- Needed: 32 a year, to carry torque from a wheel down to an idler in a robot joint's gear train.
- Datum: the lower end of its bottom bush, z = 0.
- Bottom bush: 4 mm bore, z = 0 to 4, flush with the floor at z = 4.
- Top bush: 3 mm bore, z = 29 to 32, in a plate with its underside at z = 29.
- Idler: 19 teeth, module 0.7, 20°, unshifted, at 11.13 mm centres; teeth z = 6 to 14. The ratio to it is 19:12.
- A plate at z = 18.5 to 20 is lowered over the shaft and leaves it a 7 mm hole.
- Wheel: 5 mm bore, hub from z = 20.5 to 24.5, fitted from above. A 2 mm spring pin crosses it at z = 22.5.
- Torque: 1.9 N m peak, reversing, about 30 rpm. Greased, indoors.

Twelve teeth of module 0.7 have a 4.2 mm pitch radius, so the peak tooth force is 1.9 / 0.0042 = 450 N. A separate pinion this small would have little wall left round a bore, so I cut the teeth on the shaft itself. It is 16MnCr5, hobbed, case-hardened and ground on the journals.

A shift of +0.4 avoids undercut and gives the 11.13 mm centres. The teeth are 8.4 mm wide and overlap the idler's by 0.2 mm at each end.

From there the shaft steps down towards the top, so everything goes on from above. A 6 mm collar clears the 7 mm hole and ends at 20.5 mm as the wheel's seat. The wheel sits on 4.97 mm, cross-drilled 2 mm for its pin. The journals are 3.97 and 2.97 mm, for 0.03 mm of play in the bushes.

Shoulders at 4.1 and 28.9 mm leave 0.2 mm of end play in all.

The part in FreeCAD (millimetres):

```python
"""Layshaft, with its pinion cut on the shaft. It stands on z = 0, the brief's datum; the heights in the constants count from 6.5 mm below that."""

import math
import FreeCAD as App
import Part
from FreeCAD import Vector


class Teeth:
    def __init__(self, module, count, shift=0):
        self.module = module
        self.count = count
        self.shift = shift

    @property
    def pitch_r(self):
        return self.module * self.count / 2

    @property
    def tip_r(self):
        return self.pitch_r + self.module * (self.shift + 1)

    @property
    def root_r(self):
        return self.pitch_r + self.module * (self.shift - 1.25)


PLAY = 0.1
SLIP = 0.03
EDGE = 0.3
BASE_TOP = 25
FLOOR_TOP = 10.5
LAY_PINION = Teeth(0.7, 12, 0.4)
PRESSURE_ANGLE = 20
BACKLASH = 0.04
ROOT_SPREAD = 0.3  # share of the tooth space that the feet of the teeth take
IDLER_Z = 12.5
IDLER_W = 8
LAY_PINION_OVER = 0.2  # at each end of the idler's teeth
HUB_Z = 27
HUB_L = 4
WHEEL_BORE = 5
WHEEL_PIN = (2, 8)  # ISO 8752
COLLAR_D = 6
FOOT_BUSH = (4, 5.5, 4)  # ISO 3547: bore, outside, length
TOP_BUSH = (3, 4.5, 3)
LOWER_PLATE_T = 1.5
SHORT_STANDOFF = (5, 9)  # across flats, length


def polar(radius, angle):
    return Vector(radius * math.cos(math.radians(angle)), radius * math.sin(math.radians(angle)), 0)


PAD_Z = FLOOR_TOP - FOOT_BUSH[2]
LOWER_PLATE_TOP = BASE_TOP + LOWER_PLATE_T
UPPER_PLATE_Z = LOWER_PLATE_TOP + SHORT_STANDOFF[1]


def rims(part, diameter, z):
    """The circular edges of that diameter at that height."""
    return [e for e in part.Edges if isinstance(e.Curve, Part.Circle)
            and abs(2 * e.Curve.Radius - diameter) < 0.01 and abs(e.Curve.Center.z - z) < 0.01]


def tooth_half_angle(teeth, backlash, radius):
    """Half the angle that an involute tooth covers at a radius."""
    pressure = math.radians(PRESSURE_ANGLE)
    roll = math.acos(min(1, teeth.pitch_r * math.cos(pressure) / radius))
    at_pitch = (math.pi / 2 + 2 * teeth.shift * math.tan(pressure)) / teeth.count - backlash / (2 * teeth.pitch_r)
    return math.degrees(at_pitch + math.tan(pressure) - pressure - math.tan(roll) + roll)


def gear_face(teeth, backlash=BACKLASH):
    """An involute gear with a tooth on +x."""
    root_r, tip_r = teeth.root_r, teeth.tip_r
    foot_r = max(root_r, teeth.pitch_r * math.cos(math.radians(PRESSURE_ANGLE)))
    flank = [(r, tooth_half_angle(teeth, backlash, r)) for r in (foot_r, (foot_r + tip_r) / 2, tip_r)]
    foot, tip, step = flank[0][1], flank[2][1], 360 / teeth.count
    root = foot + ROOT_SPREAD * (step / 2 - foot) * (foot_r > root_r)
    curves = []
    for k in range(teeth.count):
        mid = k * step
        if foot_r > root_r:
            curves.append(Part.LineSegment(polar(root_r, mid - root), polar(foot_r, mid - foot)))
        curves.append(Part.Arc(*[polar(r, mid - half) for r, half in flank]))
        curves.append(Part.Arc(polar(tip_r, mid - tip), polar(tip_r, mid), polar(tip_r, mid + tip)))
        curves.append(Part.Arc(*[polar(r, mid + half) for r, half in reversed(flank)]))
        if foot_r > root_r:
            curves.append(Part.LineSegment(polar(foot_r, mid + foot), polar(root_r, mid + root)))
        curves.append(Part.Arc(polar(root_r, mid + root), polar(root_r, mid + step / 2), polar(root_r, mid + step - root)))
    return Part.Face(Part.Wire([c.toShape() for c in curves]))


def stepped_shaft(steps, lead_in=EDGE):
    """steps: (diameter, height of its top) from z = 0 up."""
    cylinders = []
    for (diameter, top), bottom in zip(steps, [0, *(top for _, top in steps)]):
        cylinders.append(Part.makeCylinder(diameter / 2, top - bottom, Vector(0, 0, bottom)))
    shaft = cylinders[0].multiFuse(cylinders[1:]).removeSplitter()
    return shaft.makeChamfer(lead_in, rims(shaft, steps[0][0], 0) + rims(shaft, *steps[-1]))


def above(foot, steps):
    """Steps with their heights counted from a shaft's foot."""
    return [(diameter, round(top - foot, 2)) for diameter, top in steps]


LOW_SHOULDER = FLOOR_TOP + PLAY
HIGH_SHOULDER = UPPER_PLATE_Z - PLAY
LAY_PINION_Z, LAY_PINION_W = IDLER_Z - LAY_PINION_OVER, IDLER_W + 2 * LAY_PINION_OVER
TOP_JOURNAL = (TOP_BUSH[0] - SLIP, UPPER_PLATE_Z + TOP_BUSH[2])
LAYSHAFT_STEPS = above(PAD_Z, [(FOOT_BUSH[0] - SLIP, LOW_SHOULDER), (COLLAR_D, HUB_Z), (WHEEL_BORE - SLIP, HIGH_SHOULDER), TOP_JOURNAL])

shaft = stepped_shaft(LAYSHAFT_STEPS)
pinion = gear_face(LAY_PINION).extrude(Vector(0, 0, LAY_PINION_W))
pinion.translate(Vector(0, 0, LAY_PINION_Z - PAD_Z))
shaft = shaft.fuse(pinion).removeSplitter()
pin_hole = Part.makeCylinder(WHEEL_PIN[0] / 2, WHEEL_PIN[1], Vector(-WHEEL_PIN[1] / 2, 0, HUB_Z + HUB_L / 2 - PAD_Z), Vector(1, 0, 0))

result = shaft.cut(pin_hole)
Part.show(result)
```
